Each hot-swap bay of a storage server needs a frame that holds a 3.5-inch drive upright, plug down: 120,000 a year, flame-rated, fitted without tools. Datum: middle of the drive's lower end; x across its thickness, y across its width.

- Drive 26.1 x 101.6 x 147; side holes for 6-32 at x −6.7, z 28.5 and 130.1.
- Bay walls at y ±59.5, with guide lips 6 deep from z 13 to 128, 5.5 apart in front (−y) and 8 at the rear. Ledges at z 0 carry the frame outside x ±4.5. It must not go in reversed.
- Lever, 18.8 wide inside, on a 2.5 x 22 centre-grooved pin (ISO 8742) at y −55.5, z 156; its tip at y 54 must lock under z 161.5 and free with 3 to 30 N.
- Strap 10 x 0.5 hooks round both sides at z 42, x 6.5.
- Light guide, 2.5 square, at y 55.5: 1.7 pegs at z 20 and 115.
- Bay pitch 28.5.

At 120,000 a year a mould pays, and PC-ABS V0 gives both the flame rating and the spring. The frame is an arch open at the bottom, with sides 1.8 mm thick and 22 mm wide. They spring apart, and four pegs 2.5 mm across enter the drive's holes by 2 mm. Slots at z 42 take the strap that keeps the sides shut.

The runners are 5 and 7.5 mm wide, 0.25 mm clear of each lip, with tips tapered to 1 mm. Reversed, the wide runner jams about 6 mm into the narrow guide.

The latch is a leaf 2.6 mm thick and 9.6 mm wide, with a ramped hook that laps the lever's tip by 1.1 mm. Over 26.6 mm, and with a modulus of 2,300 MPa, freeing it takes 2,300 × 9.6 × 2.6³ × 1.1 / (4 × 26.6³) = 5.7 N.

The pin's grooved middle bites into the bore, so the pin stays put. The bore is drawn 0.02 mm under size, but a moulded hole scatters by more than that, and a plain pin could work its way out. Runners and latch have 0.5° of draft.

The part in FreeCAD (millimetres):

```python
"""Carrier frame."""

import math

import FreeCAD as App
import Part
from FreeCAD import Vector

T = 1
LEFT, RIGHT = -1, 1
DRIVE_T, DRIVE_W, DRIVE_H, DRIVE_Z = 26.1, 101.6, 147, 11
PEG_X, PEG_ZS, PEG_D, PEG_L = 6.35 - DRIVE_T / 2, (28.5, 130.1), 2.5, 2.2
FORE, AFT = -1, 1  # the ends of a bay, as signs of y
ROW_PITCH = 121
GUIDE_GAPS = {FORE: 5.5, AFT: 8}
CAGE_TOP = 172.5
RAIL_IN, RAIL_OUT, RAIL_T, FRAME_X, BOSS_X = DRIVE_W / 2 + 0.2, ROW_PITCH / 2 - T - 0.4, 1.8, 11, 9
RUNNER_X = {end: gap / 2 - 0.25 for end, gap in GUIDE_GAPS.items()}
HEAD_Z, CARRIER_TOP = DRIVE_H + 0.3 + RAIL_T, CAGE_TOP - DRIVE_Z
PIVOT_Y = -55.5
PIVOT_Z = 156
PIN_D = 2.5
LEVER_END = 54
DISH_DEEP = 3.5
STRAP_Z = 42
STRAP_T = 0.5
STRAP_HOOK_X = 6.5
STRAP_SLOT = (1.4, 10.4)
LATCH_Y = 54.4
LATCH_T = 2.6
LATCH_ROOT = 132
LATCH_LAP = 1.1
PIPE_Y = 55.5
PIPE_PEG_ZS = (20, 115)
PIPE_PEG_D = 1.7
SLOPE = math.tan(math.radians(0.5))  # draft of the faces along x


def box(x0, x1, y0, y1, z0, z1):
    """A box between limits."""
    return Part.makeBox(
        abs(x1 - x0), abs(y1 - y0), abs(z1 - z0), Vector(min(x0, x1), min(y0, y1), min(z0, z1))
    )


def rect(u0, u1, v0, v1):
    """A rectangle between limits, on YZ."""
    return [(u0, v0), (u1, v0), (u1, v1), (u0, v1)]


def face(points):
    """A flat face with these corners."""
    return Part.Face(Part.makePolygon(points + points[:1]))


def drafted(corners, x):
    """A convex polygon on YZ, extruded to x and narrowing on the way."""
    base = [Vector(0, y, z) for y, z in corners]
    n = len(base)
    end = []
    for i, p in enumerate(base):
        before = (p - base[i - 1]).normalize()
        after = (base[(i + 1) % n] - p).normalize()
        inset = (after - before) * (abs(x) * SLOPE / before.cross(after).Length)
        end.append(p + inset + Vector(x, 0, 0))
    faces = [face(base[::-1]), face(end)]
    for i in range(n):
        j = (i + 1) % n
        faces.append(face([base[i], base[j], end[j], end[i]]))
    return Part.Solid(Part.Shell(faces))


def drafted_both(corners, x):
    """A convex polygon on YZ, extruded by x to each side and narrowing."""
    return drafted(corners, x).fuse(drafted(corners, -x))


def drill(points, d, depth):
    """Pins along x, reaching depth to each side of the middle."""
    return [
        Part.makeCylinder(d / 2, 2 * depth, Vector(-depth, y, z), Vector(1, 0, 0)) for y, z in points
    ]


SIDES = (LEFT, RIGHT)

web, back, top, out = RAIL_T / 2, RAIL_IN + RAIL_T, CARRIER_TOP, RAIL_OUT - RAIL_T

# it springs open for the drive, and the strap keeps it shut
frame = drafted_both(rect(-back, back, HEAD_Z - RAIL_T, HEAD_Z), FRAME_X)
for s in SIDES:
    frame = frame.fuse(drafted_both(rect(s * RAIL_IN, s * back, 0, HEAD_Z), FRAME_X))
frame = frame.removeSplitter()

# runners, between the guides' lips, with lead-ins at their tips
for s, end, high in ((FORE, PIVOT_Z - 3.6, PIVOT_Z), (AFT, LATCH_ROOT, LATCH_ROOT)):
    rail = [(out, 0), (RAIL_OUT - 1.2, 0), (RAIL_OUT, 6), (RAIL_OUT, end), (out, end)]
    toe = [(out - 0.4, 0), (RAIL_OUT - 1.2, 0), (RAIL_OUT - 1.2, 12), (out + 0.4, 12)]
    runner = box(-web, web, s * (RAIL_IN + 1), s * (RAIL_OUT - 1.5), 0, high)
    for corners in (rail, toe):
        runner = runner.fuse(drafted_both([(s * y, z) for y, z in corners], RUNNER_X[s]))
    for side in SIDES:
        lead_in = face(
            [
                Vector(side * 0.5, RAIL_OUT, 0),
                Vector(side * 4.2, RAIL_OUT, 0),
                Vector(side * 4.2, RAIL_OUT, 10),
            ]
        )
        runner = runner.cut(lead_in.extrude(Vector(0, -2 * RAIL_OUT, 0)))
    frame = frame.fuse(runner).removeSplitter()

frame = frame.fuse(box(-web, web, -RAIL_IN - 1, PIVOT_Y + 8, HEAD_Z - 1, PIVOT_Z))
boss_r = PIN_D / 2 + 1.2
for side in SIDES:
    frame = frame.fuse(
        Part.makeCone(
            boss_r,
            boss_r - BOSS_X * SLOPE,
            BOSS_X,
            Vector(0, PIVOT_Y, PIVOT_Z),
            Vector(side, 0, 0),
        )
    )

# latch: a leaf with a ramped hook over the lever's tip
hook, tip = top - DISH_DEEP + 0.6, LEVER_END - LATCH_LAP
for x in (-BOSS_X, web - 0.3):
    leaf = drafted(rect(LATCH_Y, LATCH_Y + LATCH_T, LATCH_ROOT - 1, top), x)
    frame = frame.fuse(leaf)
for x in (-RUNNER_X[AFT], web - 0.3):
    barb = drafted(
        [
            (LATCH_Y + 1, hook),
            (LATCH_Y + 1, top - 0.2),
            (LATCH_Y + 0.2, top - 0.2),
            (tip, hook + 0.5),
            (tip, hook),
        ],
        x,
    )
    frame = frame.fuse(barb)

# the leaf's root
frame = frame.fuse(
    drafted(rect(RAIL_IN + 1, RAIL_OUT - 1, LATCH_ROOT - 2.4, LATCH_ROOT - 0.1), -BOSS_X)
)
frame = frame.removeSplitter()

frame = frame.cut(drill([(PIVOT_Y, PIVOT_Z)], PIN_D - 0.02, BOSS_X))
frame = frame.cut(drill([(PIPE_Y, z) for z in PIPE_PEG_ZS], PIPE_PEG_D + 0.15, web))
slot_x = STRAP_HOOK_X + STRAP_T / 2
frame = frame.cut(
    box(
        slot_x - STRAP_SLOT[0] / 2,
        slot_x + STRAP_SLOT[0] / 2,
        -RAIL_OUT,
        RAIL_OUT,
        STRAP_Z - STRAP_SLOT[1] / 2,
        STRAP_Z + STRAP_SLOT[1] / 2,
    )
)
for s in (FORE, AFT):
    for z in PEG_ZS:
        frame = frame.fuse(
            Part.makeCylinder(
                PEG_D / 2, PEG_L + 0.5, Vector(PEG_X, s * (RAIL_IN + 0.5), z), Vector(0, -s, 0)
            )
        )

result = frame.removeSplitter()
Part.show(result)
```
